This platform of a classroom water dispenser carries a 100 g cup, a tower and the electronics below, and takes a 30 N hand press and splashes. From its middle, x rearward: side panels stand 90 mm apart inside, with slots 8.2 × 2.6 mm at x = ±36.7; end panels, outer faces 109 mm apart, have notches 90.2 wide and 2.5 deep. Two uprights at y = ±31.25 each bring two tabs, 5.6 × 2.5, at x = 28.5 and 42.5, screwed from below with 4.8 mm heads. A strip's tab, 10 across and 2.5 thick, comes at x = 24. The cup's 38 mm foot belongs at x = −21. Plugs up to 9.8 × 4.6 mm pass behind the tower, near x = 49. A circuit board below covers x = −11 to 25, y = −44 to −9, with 2.3 mm screws at (6, −23) and (6, −39). 20,000 a year.

The notches set the thickness: 2.5 mm plywood, laser cut, since everything but the cup's mark is a through cut. The outline, 109 × 90 mm, runs to the end panels' outer faces and rests on both. Under 30 N at mid-span it sees less than 9 MPa.

Four 8 mm tabs enter the side panels and stop 0.2 mm under flush. Slots are 0.2 mm longer than their tabs and 2.6 mm wide, a snug push fit. The screw heads span that width with 1.1 mm to spare on each side.

The lead opening, 5.6 × 11 mm, lets the largest plug through. Pilot holes of 1.8 mm take the board's screws. A slot at x = −16.4, about 4 mm ahead of the board, lets spilt water fall past it. The same laser scores a ring 0.3 mm deep, 38.2 mm inside, round the cup's foot.

CAD program (build123d, mm):

```python
"""Deck."""

from build123d import *

PLY = 2.5
SLOT_PLAY = 0.1  # over the sheet, which is sorted by thickness: a snug push fit
TAB = 10
TAB_PLAY = 0.2  # along a slot, where both faces are cut
TAB_OUT = PLY - 0.2  # just under flush with the side panel's outer face
TAB_LEAD = 0.3  # lead-in on each corner of a tab
PILOT = 1.8
CORNER = 1
LENGTH = 109
DECK_W = 90
EAR_X = 36.7
DECK_TAB = 8
CUP_X, CUP_D = -21, 38.5
SCORE_W, SCORE_DEPTH = 0.3, 0.3
OPENING_X, OPENING_L, OPENING_W = 49.2, 5.6, 11
SPARE_SLOT_X, SPARE_SLOT_L = -16.4, 8.5  # nothing lies under it: spilt water falls through to the table
TOWER_X = 35.5
TOWER_GAP = 60
UPRIGHT_Y = (TOWER_GAP + PLY) / 2
FOOT_PITCH = 14
FOOT_TAB = 5.6  # each has a screw from below
STRIP_X = 24
DRIVER_X, DRIVER_Y = 6, -31
DRIVER_SCREWS = [(0, -8), (0, 8)]


def tab(width):
    """A tab along x that reaches out to either side of a panel's edge."""
    with BuildSketch() as outline:
        Rectangle(width, 2 * TAB_OUT)
        chamfer(outline.vertices(), TAB_LEAD)
    return outline.sketch


def slot(width):
    """The slot along x that takes a tab of that width."""
    with BuildSketch() as outline:
        Rectangle(width + TAB_PLAY, PLY + SLOT_PLAY)
    return outline.sketch


with BuildPart() as deck:
    with BuildSketch():
        Rectangle(LENGTH, DECK_W)
        with GridLocations(2 * EAR_X, DECK_W, 2, 2):
            add(tab(DECK_TAB))
        with Locations((TOWER_X, 0)), GridLocations(FOOT_PITCH, 2 * UPRIGHT_Y, 2, 2):
            add(slot(FOOT_TAB), mode=Mode.SUBTRACT)
        with Locations((STRIP_X, 0)):
            add(slot(TAB), rotation=90, mode=Mode.SUBTRACT)
        with Locations((OPENING_X, 0)):  # all leads pass here
            RectangleRounded(OPENING_L, OPENING_W, CORNER, mode=Mode.SUBTRACT)
        with Locations((DRIVER_X, DRIVER_Y)), Locations(*DRIVER_SCREWS):
            Circle(PILOT / 2, mode=Mode.SUBTRACT)
        with Locations((SPARE_SLOT_X, DRIVER_Y)):
            RectangleRounded(PLY, SPARE_SLOT_L, CORNER / 2, mode=Mode.SUBTRACT)
    extrude(amount=PLY)
    with BuildSketch(Plane.XY.offset(PLY)):  # the scored ring shows where the sensor sees a cup
        with Locations((CUP_X, 0)):
            Circle((CUP_D + SCORE_W) / 2)
            Circle((CUP_D - SCORE_W) / 2, mode=Mode.SUBTRACT)
    extrude(amount=-SCORE_DEPTH, mode=Mode.SUBTRACT)

result = deck.part
```
